This piece joins a robot's forearm to the reducer that rolls it. Distances run forward from the reducer's output face. That output is Ø130 and stands 15 mm proud of the fixed case, with eight M8 threads on Ø86, a 6 mm dowel at radius 43 and a grease outlet at radius 26 that must reach a plug outside. A 62 x 3 mm O-ring in the output's face surrounds that outlet. Sixteen M6 screws hold the case on Ø170, and their Ø10 heads reach forward to -11 mm. A lip seal for a Ø160 shaft sits from -7 to 5 mm, its lip at -5, in a fixed ring that ends at 5. The forearm's face lies at 21 mm, with a Ø110 H7 bore, twelve M8 screws on Ø182, none on the four quarter points, and an 8 mm dowel at radius 91. A Ø40 cable sleeve enters from the front, held by four M4 screws on Ø52. Torque peaks at 550 N m, bending at 1,850 N m. Yearly number: 300.

One piece has to be a seal track, a bolted joint and a grease way, so I turn it from C45 bar and harden it where the seal runs. Track and front pilot are ground in one chucking, which keeps the forearm true to the seal.

The rear skirt is Ø160, bored Ø130 to centre on the output, and stops 1 mm short of the case. Its 30° lead-in ends 2.9 mm before the lip, and clears the heads of the case's screws by 1.5 mm.

Eight M8 screws hold it to the reducer. At 1,850 N m the worst sees about 11 kN, well under the preload of a class 12.9 screw. Counterbores sink their heads below the front.

The front flange is Ø206 and 13 thick, tapped through for the forearm's screws. That thickness also houses the outlet: a 6.8 mm radial drilling at a free quarter point meets a 4 mm hole from the output face and ends in an M8 × 1 thread for a taper plug.

The model, in FreeCAD:

```python
"""J4 adapter.

The solid's z = 0 is the skirt's rear end, 14 mm behind the reducer's output face, and +z points forward.
The stations among the constants count from the elbow's axis instead, which puts the output face at 250 and z = 0 at 236.
"""

import math
import FreeCAD as App
import Part
from FreeCAD import Vector

UP = App.Placement()
PLAY, WIDE_PLAY = 0.04, 0.1  # of a spigot in its H7 seat, up to and over 100 mm
EDGE = 0.5  # chamfer on turned edges
PITCH = {3: 0.5, 4: 0.7, 5: 0.8, 6: 1, 8: 1.25, 10: 1.5, 12: 1.75, 16: 2}
CLEAR = {3: 3.4, 4: 4.5, 5: 5.5, 6: 6.6, 8: 9, 10: 11, 12: 13.5, 16: 17.5}


def spigot(d):
    return d - (PLAY if d <= 100 else WIDE_PLAY)


def polar(r, angle):
    return r * math.cos(math.radians(angle)), r * math.sin(math.radians(angle))


def circle_of(count, pcd, start=0):
    return tuple(polar(pcd / 2, start + 360 * k / count) for k in range(count))


def radial(angle, z):
    """An axis that leaves the first one squarely at station z; its stations are radii."""
    return App.Placement(Vector(0, 0, z), App.Rotation(Vector(0, 0, 1), Vector(*polar(1, angle), 0)))


# Screws are (d, length, at)
SLEEVE = {"J4": (40, 32, 62, 4, 174)}  # outside, bore, flange, its thickness, length beyond it
SLEEVE_RING = {"J4": 258}
SLEEVE_SCREWS = {"J4": (4, 12, circle_of(4, 52, 45))}
SEAL = {"forearm": (160, 190, 12)}  # DIN 3760
SEAL_LEAD = {"forearm": 3.5}  # the cone that opens each lip
HUB_4 = 130
HUB_4_X = 250
HUB_4_SCREWS = (8, 25, circle_of(8, 86, 22.5))
DOWELS = {"J4": (6, polar(43, 45)), "Forearm": (8, (0, 91))}  # each clocks a link on its drive
DOWEL_SLIP = 0.1
THIN_GROOVE = (2.7, 1.6)
TAPER_PLUG = (8, 1, 8)  # DIN 906: diameter, pitch, length; it draws tight on its taper thread
OUTPUT_PORT = {"J4": (26, 0)}  # radius and angle, inside the face's O-ring
ADAPTER_D, ADAPTER_X, ADAPTER_PILOT = 206, (236, 258, 271), (110, 4)
ADAPTER_LEAD_ANGLE = 30  # the steepest of ISO 6194, so that the cone ends well before the seal's lip
FORE_SCREWS = (8, 40, tuple(p for k, p in enumerate(circle_of(16, 182)) if k % 4))


def rod(d, axis, z0, z1, at=(0, 0), d1=None):
    """A cylinder, or a cone that ends at d1, between two stations."""
    start = axis.multVec(Vector(*at, z0))
    way = axis.Rotation.multVec(Vector(0, 0, math.copysign(1, z1 - z0)))
    if d1 is None:
        return Part.makeCylinder(d / 2, abs(z1 - z0), start, way)
    return Part.makeCone(d / 2, d1 / 2, abs(z1 - z0), start, way)


def tap(d, pitch, depth, axis, z, at=(0, 0), above=0):
    """A blind thread, and its core hole three pitches deeper."""
    floor = z - depth
    return [rod(d, axis, floor, z + above, at), rod(round(d - pitch, 1), axis, floor, floor - 3 * pitch, at)]


def taps(screws, grip, axis, z):
    """Blind threads for screws that clamp grip, two pitches deeper than their tips."""
    d, length, at = screws
    depth = math.ceil(length - grip + 2 * PITCH[d])
    return [cutter for point in at for cutter in tap(d, PITCH[d], depth, axis, z, point)]


def tapped_through(screws, depth, axis, z):
    d, _, at = screws
    return [rod(d, axis, z - depth, z, point) for point in at]


def holes(screws, depth, axis, z):
    d, _, at = screws
    return [rod(CLEAR[d], axis, z - depth, z, point) for point in at]


def dowel_hole(name, depth, axis, z):
    """A slip hole."""
    d, at = DOWELS[name]
    return rod(d + DOWEL_SLIP, axis, z - depth, z, at)


def plug_thread(plug, axis, z, sunk=0, above=0):
    d, pitch, length = plug
    return tap(d, pitch, sunk + length + 2 * pitch, axis, z, above=above)


def ring_groove(d, axis, z):
    """For a thin O-ring in a bore, round the middle station z."""
    width, depth = THIN_GROOVE
    return rod(d + 2 * depth, axis, z - width / 2, z + width / 2)


def contour(steps, inside=False, edge=EDGE):
    """(radius, z) along the steps (diameter, to z), with the corners that stand out chamfered."""
    way, points, z0 = (-1 if inside else 1), [], 0
    for k, (d, z1) in enumerate(steps):
        r = d / 2
        first = k == 0 or way * (d - steps[k - 1][0]) > 0
        last = k == len(steps) - 1 or way * (d - steps[k + 1][0]) > 0
        points += [(r - way * edge, z0), (r, z0 + edge)] if first else [(r, z0)]
        points += [(r, z1 - edge), (r - way * edge, z1)] if last else [(r, z1)]
        z0 = z1
    return points


ADAPTER_0 = ADAPTER_X[0]
ADAPTER_END, HUB_4_SEAT = ADAPTER_X[2] + ADAPTER_PILOT[1], 262
OUTLET_4_X = sum(ADAPTER_X[1:]) / 2
OUTLET_4 = radial(OUTPUT_PORT["J4"][1], OUTLET_4_X - ADAPTER_0)

flange_face = ADAPTER_X[2] - ADAPTER_0
flange = ADAPTER_X[2] - ADAPTER_X[1]
length = ADAPTER_END - ADAPTER_0

outside = contour(((SEAL["forearm"][0], ADAPTER_X[1] - ADAPTER_0), (ADAPTER_D, flange_face), (spigot(ADAPTER_PILOT[0]), length)))
# The end that enters the lip seal has a long cone in place of its chamfer
r, depth = SEAL["forearm"][0] / 2, SEAL_LEAD["forearm"]
outside[:2] = [(r - depth, 0), (r, depth / math.tan(math.radians(ADAPTER_LEAD_ANGLE)))]
inside = contour(((HUB_4, HUB_4_X - ADAPTER_0), (SLEEVE["J4"][0], length)), True)

points = [Vector(x, 0, z) for x, z in outside + inside[::-1]]
profile = Part.Face(Part.makePolygon(points + points[:1]))
part = profile.revolve(Vector(0, 0, 0), Vector(0, 0, 1), 360)

# Grease port: from the rim inward, with the drill's point, to meet the hole from the output face
port_end = OUTPUT_PORT["J4"][0] - 1
adapter_port = [
    rod(6.8, OUTLET_4, port_end, ADAPTER_D / 2 + 1),
    rod(6.8, OUTLET_4, port_end, port_end - 0.3 * 6.8, d1=0),
    *plug_thread(TAPER_PLUG, OUTLET_4, ADAPTER_D / 2, sunk=1, above=1),
    rod(4, UP, HUB_4_X - ADAPTER_0, OUTLET_4_X - ADAPTER_0, polar(*OUTPUT_PORT["J4"])),
]

cuts = [
    *[rod(15, UP, HUB_4_SEAT - ADAPTER_0, length, point) for point in HUB_4_SCREWS[2]],
    *holes(HUB_4_SCREWS, HUB_4_SEAT - HUB_4_X, UP, HUB_4_SEAT - ADAPTER_0),
    *tapped_through(FORE_SCREWS, flange, UP, flange_face),
    *taps(SLEEVE_SCREWS["J4"], SLEEVE["J4"][3], UP, length),
    ring_groove(SLEEVE["J4"][0], UP, SLEEVE_RING["J4"] - ADAPTER_0),
    dowel_hole("J4", ADAPTER_END - HUB_4_X + 1, UP, length),
    dowel_hole("Forearm", flange + 1, UP, flange_face),
    *adapter_port,
]

result = part.cut(cuts)
Part.show(result)
```
